A toy quadcopter has four motor pods on thin arms. We need one piece that holds all four motors down, keeps the pods from swaying apart and lets the motors' heat out. Heights are from the floor, positions from the craft's centre.

Pods stand at x, y = ±29. Each has a spigot of 10.5 mm diameter from 43.9 to 46.8 on a shoulder of 11.6 mm. Two barbs, 2.6 wide, sit on the sides at right angles to the line to the centre. They reach 6.5 from the pod's axis; their undersides start at 41.03 and slope up outward to 41.25.

Motors are 8.5 mm in diameter and end at 49.7, with a 3 mm boss up to 50.5 and a 1 mm shaft. Each lifts with up to 0.35 N and gives off about 1.6 W in a hover. Propeller hubs start at 51.8. A spinning ring comes no nearer than 54 mm to a point 34 above the floor.

It must come off by hand for a new motor. 100,000 a year.

Four caps and a hoop in one moulding save four pieces and brace the pods. I use nylon 6 because the latches must flex and the caps sit on warm motors.

The hoop is 94.8 mm across, 1.1 thick and 3.6 high, and stays clear of the ring. A web joins it to each cap. The caps drop over the spigots and end at 50.8, 1 mm below the propeller hubs.

Inside each cap, five ribs stand on a circle of 8.42 mm and crush slightly on the 8.5 mm can. They centre the motor and leave air gaps between them. The roof sits 0.25 mm above the can, so length tolerance does not stop the cap from latching. Ten slots, 1.5 mm wide, cut the roof's rim and let the warm air out.

Two looped tabs per cap snap over the barbs. The barbs' slope takes up moulding tolerance, and 0.35 N of lift is far too little to work the tabs off. The tool's blades form vents and windows in a straight pull.

CAD program (build123d, mm):

```python
"""Hoop."""

from functools import cache
from math import radians, sqrt, tan
from build123d import *

draft = 0.6
lean = tan(radians(draft))
rotor_pitch = 58
arm_r = rotor_pitch / sqrt(2)
motor_d = 8.5
motor_len = 20
motor_z = 29.7
motor_boss_d = 3
motor_end_play = 0.25
rib_w, rib_h, rib_crush = 0.6, 2.8, 0.04  # crush ribs in pod and cap hold the can at both ends
hoop_r, hoop_t, hoop_z, hoop_h = 47.4, 1.1, 44, 3.6
cap_r, cap_wall, cap_top_z = 6.1, 0.8, 50.8
vent_count, vent_w, vent_z, vent_r = 10, 1.5, 48.2, 4.2
cap_tab_w, cap_window, cap_tab_z, cap_catch_z = 5.8, 3.2, 39, 41


def radial(angle, aside=0):
    """An upright plane through the z axis, or moved aside from it, for (radius, z) points."""
    return Plane.XZ.rotated((0, 0, angle)).offset(-aside)


def facing(angle, radius=0):
    """An upright plane that looks outward at that angle."""
    return Plane.YZ.rotated((0, 0, angle)).offset(radius)


def outline(points, plane=Plane.XZ, rounds=()):
    """A polygon; rounds gives (corner, radius) pairs."""
    with BuildSketch(plane) as sketch:
        with BuildLine():
            Polyline(*points, close=True)
        make_face()
        for corner, radius in rounds:
            fillet(sketch.vertices().sort_by_distance((*points[corner], 0))[0], radius)
    return sketch.sketch


def oblong(x0, x1, y0, y1, z, radius=0):
    return outline([(x0, y0), (x1, y0), (x1, y1), (x0, y1)], Plane.XY.offset(z), [(k, radius) for k in range(4) if radius])


def arch(width, start, end, plane, at=0):
    """A drafted slot that is open at start and round at end."""
    way, r = (1 if end > start else -1), width / 2
    mouth = r + abs(end - start) * lean
    with BuildSketch(plane) as sketch:
        with BuildLine():
            Polyline((at - r, end - way * r), (at - mouth, start), (at + mouth, start), (at + r, end - way * r))
            ThreePointArc((at + r, end - way * r), (at, end), (at - r, end - way * r))
        make_face()
    return sketch.sketch


def loop(width, window, root, seam, catch, tip, radius, plane):
    """The U of a looped latch: two legs from the root, widest at the seam, and a bar between catch and tip."""
    w, v = width / 2, window / 2
    right = [(w - abs(tip - seam) * lean, tip), (w, seam), (w - abs(root - seam) * lean, root), (v + abs(root - catch) * lean, root), (v, catch)]
    return outline([*right, *[(-x, z) for x, z in reversed(right)]], plane, [(0, radius), (9, radius)])


def crush_rib(root_z, way, back_r, angle):
    """Stands up (1) or hangs down (-1) beside a rotor motor's can, with a lead-in at its free end."""
    crest, tip = motor_d / 2 - rib_crush, root_z + way * rib_h
    return outline([(crest, root_z - way * 0.1), (back_r, root_z - way * 0.1), (back_r, tip), (crest + 0.25, tip), (crest, tip - way * 0.6)], radial(angle))


def turned(*angles):
    return Locations(*(Rot(0, 0, a) for a in angles))


@cache
def cap_room():
    top = motor_z + motor_len + motor_end_play
    with BuildPart() as part:
        revolve(outline([(0, hoop_z), (cap_r - cap_wall + 0.03, hoop_z), (cap_r - cap_wall + 0.03 - (top - hoop_z) * lean, top), (0, top)]), Axis.Z)
    return part.part


@cache
def make_hoop():
    outer = cap_r + cap_wall + 0.1
    with BuildPart() as tab:
        revolve(outline([(cap_r + 0.08, cap_tab_z + 0.5), (cap_r + 0.35, cap_tab_z), (outer - 0.06, cap_tab_z), (outer, hoop_z), (outer - 0.02, hoop_z + 0.9),
                         (cap_r - 0.4, hoop_z + 2.6), (cap_r - 0.4, hoop_z), (cap_r + 0.03, hoop_z)]), Axis.Z)
        extrude(loop(cap_tab_w, cap_window, hoop_z + 3, hoop_z, cap_catch_z, cap_tab_z, 1, Plane.YZ), 2 * cap_r, dir=(1, 0, 0), mode=Mode.INTERSECT)
    with BuildPart() as cap:
        revolve(outline([(motor_boss_d / 2 + 0.08, hoop_z), (cap_r, hoop_z), (cap_r - (cap_top_z - hoop_z) * lean, cap_top_z), (motor_boss_d / 2 + 0.08, cap_top_z)],
                        rounds=[(2, 0.5)]), Axis.Z)
        for k in range(vent_count):
            side = facing((k + 0.5) * 360 / vent_count, vent_r)
            extrude(arch(vent_w, cap_top_z + 1, vent_z, side), 3, dir=side.z_dir, mode=Mode.SUBTRACT)
        with turned(-90, 90):
            add(tab.part)
        extrude(oblong(3.6, hoop_r - arm_r - 0.7, -4.2, 4.2, hoop_z), hoop_h - 0.7, dir=(0, 0, 1), taper=draft)  # web to the hoop
        add(cap_room(), mode=Mode.SUBTRACT)
        for k in range(0, vent_count, 2):
            extrude(crush_rib(motor_z + motor_len + motor_end_play, -1, cap_r - cap_wall / 2, k * 360 / vent_count), rib_w / 2, both=True)
    with BuildPart() as part:
        revolve(outline([(hoop_r - hoop_t, hoop_z), (hoop_r, hoop_z), (hoop_r - hoop_h * lean, hoop_z + hoop_h), (hoop_r - hoop_t + hoop_h * lean, hoop_z + hoop_h)]), Axis.Z)
        chamfer(part.faces().sort_by(Axis.Z)[-1].edges(), 0.15)
        with PolarLocations(arm_r, 4, 45):
            add(cap.part)
    return part.part


result = make_hoop()
```
